A floor-standing pillar jib crane needs an upright for the hinge brackets of its hand-slewed arm: it takes 13.9 kN m of bending in 125,000 lifts, and may add at most 25 mm to the hook's sag with 250 kg hung 4.25 m from its axis. Measured from its foot, which stands on a base plate with eight gussets, the brackets meet it in front at 3445 to 3461 mm and on top at 4236 mm; a switch frame 82 x 100 mm with 8 mm corners passes through the front at 1181 mm, 38 mm cable sockets pass through at 1316 mm in front and at 4041 mm, 90° clockwise from above, and M5 screws hold an earth strap at 4196 mm in front and a cable clip at 3901 mm, 60° clockwise. The hoist passes 131 mm from the axis; 300 a year, indoors with some splashing.

Sag decides the section. A stock tube of 241.3 x 6.35 mm has 3237 cm⁴, so over some 3.5 m of height the hook sinks 2.45 kN x (4.25 m)² x 3.5 m / (210 GPa x 3237 cm⁴) = 23 mm. A 168.3 mm tube with the same wall has a third of that stiffness and would sag about 70 mm. The radius of 120.7 mm leaves 10 mm to the passing hoist. Stress is low: 13.9 kN m / 268 cm³ = 52 MPa in the plain tube.

The tube is S355, sawn to 4236 mm, with its openings milled. The switch frame interrupts the most stressed side, so its seam has to go through the whole wall. The opening is 0.4 mm larger than the frame and bevelled at 45° down to a root face of about 1.5 mm, which the root run can melt. At head and sill the bevel is bowed to follow the round wall. The socket holes, 38.1 mm, are bevelled for the same kind of seam, to 48 mm high and 46 mm wide at the tube's outside. A plain countersink to 48 mm would leave a root face of 1.4 mm above and below, but 3.0 mm at the sides, where the round wall falls away: twice what the root run is meant to melt. So the bevel starts 1.6 mm deeper at the sides than above and below, and about 1.5 mm is left all round. Clip and earth strap get M5 threads in the wall.

CAD program (build123d, mm):

```python
"""Column tube."""

import math
from build123d import *

UNDER_BEAM = 3500
WELD_GAP = 0.4  # across a piece that is set into another and welded
BASE_T = 19.05
COLUMN_D = 241.3
COLUMN_R = COLUMN_D / 2
COLUMN_WALL = 6.35
COLUMN_TOP = UNDER_BEAM + 755
COLUMN_L = COLUMN_TOP - BASE_T
SWITCH_Z = 1200
EXIT_Z = UNDER_BEAM + 560  # upper cable socket, 90° clockwise from the front
FRAME_W = 82
FRAME_H = 100
FRAME_R = 8
SOCKET_Z = 1335
SOCKET_D = 38
ROOT_FACE = 1.5  # the root run melts through it
SEAM_BEVEL = 45
ROOT_R = COLUMN_R - COLUMN_WALL + ROOT_FACE
OPENING = (FRAME_W + WELD_GAP, FRAME_H + WELD_GAP, FRAME_R)
OPENING_Z = SWITCH_Z + WELD_GAP / 2 - BASE_T  # up the tube: the frame stands on the opening's lower edge
BEVEL_FOOT = math.sqrt(ROOT_R ** 2 - (OPENING[0] / 2) ** 2)  # from the column's axis
BEVEL_CORNER = 6
SOCKET_HOLE = SOCKET_D + 0.1
SOCKET_FOOT = math.sqrt(ROOT_R ** 2 - (SOCKET_HOLE / 2) ** 2)  # from the column's axis to where the bevel starts at the hole's sides; above and below it starts at ROOT_R
SOCKET_FLARE = math.tan(math.radians(SEAM_BEVEL))
LOOP_Z = UNDER_BEAM + 420
COLUMN_CLIP_TURN = 30  # from the upper socket's side toward the front
BOND_Z = UNDER_BEAM + 715
CARRIER_SCREW = 5


def facing_arm(z, out=0):
    """A plane on the arm's side of the column: z outward, y upward."""
    return Plane(origin=(-out, 0, z), x_dir=(0, -1, 0), z_dir=(-1, 0, 0))


def facing_back(z, out=0, turn=0):
    """A plane on the side 90° clockwise from the arm's, seen from above, or turned from there about the upright: z outward, y upward."""
    across, outward = (Vector(way).rotate(Axis.Z, turn) for way in ((-1, 0, 0), (0, 1, 0)))
    return Plane(origin=outward * out + (0, 0, z), x_dir=across, z_dir=outward)


def bevel_foot():
    """Where the bevel round the frame starts: bowed in at head and sill, so that it follows the round wall."""
    w, h, _ = OPENING
    bow = (ROOT_R - BEVEL_FOOT) * math.tan(math.radians(SEAM_BEVEL))
    with BuildSketch() as outline:
        with BuildLine():
            for side in (-1, 1):
                ThreePointArc((-w / 2, side * h / 2), (0, side * (h / 2 - bow)), (w / 2, side * h / 2))
                Line((side * w / 2, -h / 2), (side * w / 2, h / 2))
        make_face()
        fillet(outline.vertices(), BEVEL_CORNER)
    return outline.sketch


with BuildPart() as tube:
    with BuildSketch(Plane.XY.rotated((0, 0, -90))):
        Circle(COLUMN_R)
        Circle(COLUMN_R - COLUMN_WALL, mode=Mode.SUBTRACT)
    extrude(amount=COLUMN_L)
    with BuildSketch(facing_arm(OPENING_Z)):
        RectangleRounded(*OPENING)
    extrude(amount=COLUMN_D, mode=Mode.SUBTRACT)
    extrude(facing_arm(OPENING_Z, BEVEL_FOOT) * bevel_foot(), amount=3 * COLUMN_WALL, taper=-SEAM_BEVEL, mode=Mode.SUBTRACT)
    for facing, z in ((facing_arm, SOCKET_Z - BASE_T), (facing_back, EXIT_Z - BASE_T)):
        for out in (COLUMN_R - 2 * COLUMN_WALL, COLUMN_R + COLUMN_WALL):  # the sockets' bevel: each flat section is wider than high, so that it follows the round wall
            with BuildSketch(facing(z, out)):
                Ellipse(SOCKET_HOLE / 2 + (out - SOCKET_FOOT) * SOCKET_FLARE, SOCKET_HOLE / 2 + (out - ROOT_R) * SOCKET_FLARE)
        loft(mode=Mode.SUBTRACT)
    with Locations(facing_arm(SOCKET_Z - BASE_T, COLUMN_R), facing_back(EXIT_Z - BASE_T, COLUMN_R)):
        Hole(SOCKET_HOLE / 2, 2 * COLUMN_WALL)
    with Locations(facing_back(LOOP_Z - BASE_T, COLUMN_R, COLUMN_CLIP_TURN), facing_arm(BOND_Z - BASE_T, COLUMN_R)):  # tapped for clip and bonding strap
        Hole(CARRIER_SCREW / 2, 2 * COLUMN_WALL)

result = tube.part
```
